- Dry housing for the pump motor and controller of a pool robot, at 2.5 m depth in water up to 35 °C.
- Datum: middle of the shaft, along x.
- Motor: 63 mm can, 85 long, front face at x = 51.5; 25 mm pilot and two M4 screws at 20 mm radius. It loses about 17 W.
- A 66 mm controller board sits on the motor's rear end. Three plugs are fitted there by hand, from behind.
- An end cap closes each end at x = ±64: 72 mm register, 71 x 2.5 mm radial O-ring, four thread-forming 3.5 mm screws at 46 mm radius.
- Two M12 panel connectors, thread M16 x 1.5, 8 mm long, seat at x = -24, y = ±46.
- Hangs in two cradles at x = ±41: inner radius 39, with a 4.4 mm locating hole at the bottom.
- 20,000 a year.

Sealing faces must stay round in warm water, so I choose glass-filled PBT, which takes up little of it. The pressure is small: 0.0245 × 39 / 3 = 0.3 MPa of hoop stress in a 3 mm wall.

Heat matters more. Round the motor the outside drops to 35 mm radius and the bore lies 0.2 to 0.8 mm off the can, with six ribs to centre it. The air gap is thin and the wall about 3 mm, so the loss can reach the water. A hoop brings the radius back to 39 mm for the front cradle.

A 3 mm bulkhead carries the motor. Behind it the bore widens to over 71 mm, so motor and board slide in together and the plugs stay in sight. Two slides form the bores and meet at the bulkhead.

Each mouth has a seat of 75.8 mm for the O-ring, with a 20 degree lead-in so that it isn't cut. The connector holes are cored in the mould to about 14.5 mm and tapped afterwards; solid bosses would be some 10 mm thick, and could sink or hide voids at the threads. Two pegs, about 4 mm across, locate the capsule in its cradles.

CAD program (CadQuery, mm):

```python
"""Capsule. About the middle of the shaft, with the motor's pocket towards +x; port, draft: the holes for the two connectors."""

import math
import cadquery as cq

WALL = 2.5
PILOT = 2.9
BOSS = 7
CAPSULE_HALF = 64
CAPSULE_R = 39
CAPSULE_WALL = 3
CAP_SCREW_R = 46
REGISTER_R = 36
ORING_SEAT_R = 37.9
ORING_SEAT_L = 3.4
LEAD_L = 2
LEAD_ANGLE = 20
POCKET_END, POCKET_R, POCKET_RIBS = -11, 35, 6  # the capsule's wall lies close round the motor's can and takes its heat to the water
PORT_X = -24
PORT_Y = 46
PORT_THREAD = 16
MOTOR_FACE = 51.5
CAN_D = 63
MOTOR_PILOT = 25
MOTOR_SCREW_R = 20
CRADLE_X = 41
ENDS = [0, 180]  # front, rear


def slope(degrees):
    return math.tan(math.radians(degrees))


def rod(d, z0, z1, draft=0):
    """A round feature of diameter d at z0 that narrows by its draft on the way to z1."""
    h, start, way = abs(z1 - z0), cq.Vector(0, 0, z0), cq.Vector(0, 0, z1 - z0)
    if draft:
        return cq.Solid.makeCone(d / 2, d / 2 - h * slope(draft), h, start, way)
    return cq.Solid.makeCylinder(d / 2, h, start, way)


def pilot(z0, z1):
    """The cored hole for a thread-forming screw that enters at z0."""
    return rod(PILOT, z0, z1, 0.6)


def rounded(length, width, r):
    return cq.Sketch().rect(length, width).vertices().fillet(r).reset()


def block(length, width, h, draft, r):
    """A rectangular feature, with corners of radius r, that narrows by its draft on the way down from z = 0 to -h."""
    less = h * slope(draft)
    top = rounded(length, width, r)
    bottom = rounded(length - 2 * less, width - 2 * less, r - less)
    return cq.Workplane("XY").placeSketch(top, bottom.moved(cq.Location((0, 0, -h)))).loft(ruled=True)


def turned(points, arc=360):
    """A section (r, z) revolved about z; a part of a turn lies evenly about +x."""
    feature = cq.Workplane("XZ").polyline(points).close().revolve(arc, (0, 0), (0, 1))
    return feature.rotate((0, 0, 0), (0, 0, 1), -arc / 2) if arc < 360 else feature


ALONG_X = cq.Location((0, 0, 0), (0, 1, 0), 90)


def capsule_mouth():
    """The section of either end's bore, from the register out over the O-ring's seat and its lead-in."""
    end, seat = CAPSULE_HALF, CAPSULE_HALF - LEAD_L - ORING_SEAT_L
    return [(REGISTER_R, MOTOR_FACE + CAPSULE_WALL), (REGISTER_R, seat), (ORING_SEAT_R, seat), (ORING_SEAT_R, end - LEAD_L), (ORING_SEAT_R + LEAD_L * slope(LEAD_ANGLE), end), (0, end)]


def front_bore():
    """Along z: the front mouth, and the holes in the bulkhead that carries the motor."""
    holes = (
        cq.Workplane("XY", origin=(0, 0, MOTOR_FACE))
        .circle((MOTOR_PILOT + 0.1) / 2)
        .pushPoints([(MOTOR_SCREW_R, 0), (-MOTOR_SCREW_R, 0)])
        .circle(4.5 / 2)
        .extrude(CAPSULE_HALF - MOTOR_FACE)
    )
    return turned([(0, MOTOR_FACE + CAPSULE_WALL), *capsule_mouth()]).union(holes)


def rear_bore():
    """Along z: the rear mouth, the room for board and leads, and the motor's pocket with the ribs that centre the can."""
    r = CAN_D / 2
    bore = turned([(0, MOTOR_FACE), (r + 0.2, MOTOR_FACE), (r + 0.8, POCKET_END), (REGISTER_R - 0.4, POCKET_END - 4), *[(a, -z) for a, z in capsule_mouth()]])
    rib = turned([(r + 0.05, MOTOR_FACE), (r + 2, MOTOR_FACE), (r + 2, POCKET_END + 0.5), (r + 0.9, POCKET_END + 0.5), (r + 0.05, POCKET_END + 3)], 3)
    for k in range(POCKET_RIBS):
        bore = bore.cut(rib.rotate((0, 0, 0), (0, 0, 1), 360 / POCKET_RIBS * k))
    return bore


port = PORT_THREAD
draft = 0

end, r = CAPSULE_HALF, CAPSULE_R
collar_end = [(r, end - 10), (r + 1.5, end - 7), (r + 1.6, end), (0, end)]
hoop = [(POCKET_R, CRADLE_X - 1.6), (r, CRADLE_X - 1), (r, CRADLE_X + 1), (POCKET_R, CRADLE_X + 1.6)]  # lies in the front cradle
body = turned([*[(a, -z) for a, z in collar_end[::-1]], (r, POCKET_END - 2), (POCKET_R, POCKET_END + 2.5), *hoop, (POCKET_R, MOTOR_FACE), (r, MOTOR_FACE + 0.6), *collar_end])
capsule = cq.Workplane(obj=body.val().moved(ALONG_X))

tip = CAP_SCREW_R + BOSS / 2
lug_outline = (
    cq.Sketch()
    .polygon([(r - 1.5, -3.8), (tip, -3.5), (tip, 3.5), (r - 1.5, 3.8), (r - 1.5, -3.8)])
    .vertices(">X")
    .fillet(3.4)
    .reset()
)
lug = cq.Workplane("XY", origin=(0, 0, end - 12.2)).placeSketch(lug_outline).extrude(12.2)
recess = block(2.2, 4, 9, 1, 0.8)

lug_places = [
    cq.Location((0, 0, 0), (0, 0, 1), way) * ALONG_X * cq.Location((0, 0, 0), (0, 0, 1), 90 * k)
    for way in ENDS
    for k in range(4)
]
for place in lug_places:
    capsule = capsule.union(lug.val().moved(place))
for place in lug_places:
    capsule = capsule.cut(pilot(end, end - 10.4).moved(place * cq.Location((CAP_SCREW_R, 0, 0))))
    capsule = capsule.cut(recess.val().moved(place * cq.Location((r + 2.5, 0, end))))

for x in (CRADLE_X, -CRADLE_X):  # pegs that clock it in the cradles
    capsule = capsule.union(rod(4.3, 1 - POCKET_R, -r - WALL, 2).moved(cq.Location((x, 0, 0))))

port_places = [cq.Location((PORT_X, 0, 0), (1, 0, 0), turn) for turn in (-90, 90)]
for place in port_places:
    capsule = capsule.union(rod(PORT_THREAD + 6, PORT_Y, 30, -1).moved(place))
for place in port_places:
    capsule = capsule.cut(rod(port, PORT_Y, 30, draft).moved(place))

for bore in (front_bore(), rear_bore()):
    capsule = capsule.cut(bore.val().moved(cq.Location(cq.Plane.named("YZ"))))

result = capsule
```
